Sixty a year are needed of a part that guides the lower run of a drag chain beside the debris hopper of a glass drilling machine.

- Datum: x from the frame tube's inner face toward the hopper, y from the hopper's mid-length to the rear, z from the tube's top.
- Frame tube: flat side face at x 0, up to z -12, where its corner radius begins.
- Hopper: upright lip at x 78, z 37 to 49. Its end walls are at y -528 and 528.
- Chain: 66 wide, centred on x 39, underside at z -62. Pins stand out 0.8 each side.
- Chain's fixed end: two M4 screws at y 68, x 21 and 57, through a 2 mm foot.
- Chain above the trough: its loop and upper run reach z 118. Its moving end is 69 wide, and passes from z 92 up.
- Glass being drilled: underside at z 91. The longest sheet ends at x 81.
- Load: the filled chain; allow 100 N along it as it rolls at 600 mm/s.
- Glass chips fly from the hopper side and must not reach the chain.

The chain needs a smooth floor, side guidance and a shield against chips. A folded trough can give all three from one blank of 2 mm DC01, without tooling.

The floor's upper face is at z -62, directly under the chain. Inside, the trough is 74 wide. That leaves 4 mm beside each link and 3.2 beside the pins, so the chain is guided but can't jam.

The two walls differ. The outer one stops at z -12, where the tube's flat ends, so it lies fully against the face it is welded to. The inner one rises to z 118, as high as the chain's loop and upper run, and shields the chain from the side.

A wall level with the hopper's lip, at z 49, would end 42 below the glass and 69 below the top of the chain, so chips could fly over it. At z 118 the wall leaves 2.5 mm beside the chain's moving end and 3 beside the longest sheet. It is welded to the lip, so only its upper 69 mm can lean: 1 degree moves its edge by 1.2 mm, which both gaps allow.

The wall can't stop chips that drop in from above or fly round the trough's ends. The chain's designer is asked for closed lids, within the chain's present outline; without them, such chips still get into the chain.

The space between the hopper's ends is 1056 long. A trough of that length would have no play between welded walls, so it is 1054 long, 1 mm shorter at each end, and the gaps are sealed. Two 5.4 mm holes take pressed-in M4 nuts, because 2 mm of sheet holds too few threads for the chain's anchor. Edges are brushed before folding.

The part in build123d (millimetres):

```python
"""Y chain tray."""

import functools
from collections import defaultdict
from typing import NamedTuple
from build123d import *

Z = Vector(0, 0, 1)
CUT = Mode.SUBTRACT
piece = functools.cache
CLINCH_NUT = {3: (4.2, 6.3, 1.5), 4: (5.4, 7.9, 2)}  # self-clinching nuts: hole, body, its height


def point(place, at):
    return (place * Pos(*at)).position


def heading(place, way):
    return point(place, way) - place.position


class Screws(NamedTuple):
    """Like screws or dowels. Their points lie on the face where the thread begins; they go in along way."""

    d: int
    length: int
    grip: float
    points: list
    way: Vector
    sunk: float = 0
    kind: str = "Cap screw"
    lock: bool = False  # pre-coated with thread lock

    def moved(self, *places):
        return self._replace(points=[point(place, p) for place in places for p in self.points], way=heading(places[0], self.way))

    def within(self, place):
        return self.moved(place.inverse())

    def back(self, distance):
        return [Vector(p) - self.way * distance for p in self.points]


def grid(xs, ys, zs):
    return [(x, y, z) for x in xs for y in ys for z in zs]


def both(size):
    return -size, size


WIDTH = 2000
DECK = 735
SHEET = 2  # panels, rims and covers; the inner bend radius is the same
EDGE_BREAK, HAND_HOLE = 0.3, 50  # cut edges of pieces that are too large to tumble are brushed, also in holes that a hand gets into
INSET = 20
TUBE = 100
CORNER = 12
WIDE_TUBE = 300
FRAME_TOP = DECK - SHEET
FRAME_X = WIDTH / 2 - INSET
BED_X = FRAME_X - WIDE_TUBE
FRONT_Y = INSET + TUBE / 2
CROSS_Y = 1230
HOPPER = Pos(0, (FRONT_Y + CROSS_Y) / 2, 0)
HOPPER_HALF = (CROSS_Y - FRONT_Y - TUBE) / 2 - SHEET
HOPPER_EDGE = 602
CHAIN_HEIGHT = 30
CHAIN_END = (36, 13)
CHAIN_RADIUS = 75
Y_CHAIN_RUNS = (495, 360)


def chain_anchor(runs):
    return Screws(4, 8, SHEET, grid([12 - runs[0]], both(18), [-CHAIN_RADIUS - CHAIN_HEIGHT / 2]), -Z, kind="Button screw", lock=True)


Y_CHAIN_ANCHOR = chain_anchor(Y_CHAIN_RUNS)
GANTRY = Pos(0, 500, 939)
BEAM_HALF = 75
Y_CHAIN_X, Y_LOOP_Y = -641, 235  # its lower run lies in a trough, and its loop behind the front tube
Y_CHAIN = Pos(Y_CHAIN_X, Y_LOOP_Y, GANTRY.position.Z - BEAM_HALF - CHAIN_END[1] - CHAIN_HEIGHT / 2 - CHAIN_RADIUS) * Rot(0, 0, -90)
TROUGH_Z = Y_CHAIN.position.Z - CHAIN_RADIUS - CHAIN_HEIGHT / 2 - SHEET
TROUGH_TOP = Y_CHAIN.position.Z + CHAIN_RADIUS + CHAIN_HEIGHT / 2  # the inner wall is as high as the chain's upper run
TROUGH_PLAY = 1  # at each end, to the hopper's end walls; sealed after welding


def prism(axis, outline, span, mode=Mode.ADD):
    """An outline extruded along x (points are y, z), y (x, z) or z (x, y). A third number rounds that corner."""
    low, high = sorted(span)
    plane = {"x": Plane.YZ.offset(low), "y": Plane.XZ.offset(-high), "z": Plane.XY.offset(low)}[axis]
    with BuildSketch(plane) as section:
        Polygon(*[p[:2] for p in outline], align=None)
        for u, v, radius in (p for p in outline if len(p) > 2 and p[2]):
            fillet(section.vertices().sort_by_distance((u, v, 0))[0], radius)
    extrude(section.sketch, amount=high - low, dir=plane.z_dir, mode=mode)


def rods(d, points, way, length, mode=Mode.ADD):
    with Locations(*[Plane(Vector(p), z_dir=way).location for p in points]):
        Cylinder(d / 2, length, align=(Align.CENTER, Align.CENTER, Align.MIN), mode=mode)


def holes(d, points, way, depth):
    rods(d, points, way, depth, CUT)


def offset_line(path, distance):
    """The line that runs a distance to the left of path."""
    normals = [(Vector(*b) - Vector(*a)).normalized().rotate(Axis.Z, 90) for a, b in zip(path, path[1:])]
    pairs = zip([normals[0], *normals], [*normals, normals[-1]])
    return [tuple(Vector(*p) + (a + b) * (distance / (1 + a.dot(b))))[:2] for p, (a, b) in zip(path, pairs)]


def folded(axis, path, span, thickness=SHEET):
    """Sheet folded along path, with the metal on its left; the inner radius is one thickness."""
    turns = [0, *((b[0] - a[0]) * (c[1] - b[1]) - (b[1] - a[1]) * (c[0] - b[0]) for a, b, c in zip(path, path[1:], path[2:])), 0]
    right = [(*p, turn and thickness * (2 if turn > 0 else 1)) for p, turn in zip(path, turns)]
    left = [(*p, turn and thickness * (1 if turn > 0 else 2)) for p, turn in zip(offset_line(path, thickness), turns)]
    prism(axis, right + left[::-1], span)


def break_edges(sheet, size, thickness=SHEET):
    """Chamfers a sheet's outline and windows on both sides. Short arcs and small holes are drawn square"""
    if not size:
        return
    faces_at, wedges = defaultdict(list), []
    for face in sheet.faces():
        for edge in face.edges().filter_by(GeomType.LINE):
            faces_at[edge].append(face)
    for edge, faces in faces_at.items():
        start, end = edge @ 0, edge @ 1
        a, b = faces[0].normal_at(start) * size, faces[-1].normal_at(start) * size
        if abs(a.get_angle(b) - 90) < 1 and abs(edge.length - thickness) > 0.01:
            wedges.append(Solid.extrude(Face(Wire.make_polygon([start + a + b, start + a - 2 * b, start + b - 2 * a])), end - start))
    add(wedges, mode=CUT)
    if rims := sheet.edges().filter_by(GeomType.CIRCLE).filter_by(lambda rim: rim.is_closed and 2 * rim.radius > HAND_HOLE):
        chamfer(rims, size)


def clinched(*groups):
    """Holes for self-clinching nuts, which give sheet a full thread."""
    for screws in groups:
        holes(CLINCH_NUT[screws.d][0], screws.points, screws.way, SHEET)


@piece
def make_y_chain_tray(edge=EDGE_BREAK):
    """A trough between the hopper and the frame tube; its inner wall shields the chain to its full height.
    Drawn at its x and z in the machine: the brief's datum lies at x -680, y 0, z 733."""
    with BuildPart() as tray:
        folded("y", [(-BED_X, FRAME_TOP - CORNER), (-BED_X, TROUGH_Z), (-HOPPER_EDGE, TROUGH_Z), (-HOPPER_EDGE, TROUGH_TOP)], both(HOPPER_HALF - TROUGH_PLAY))
        clinched(Y_CHAIN_ANCHOR.moved(Y_CHAIN).within(HOPPER))
        break_edges(tray, edge)
    return tray.part


result = make_y_chain_tray()
```
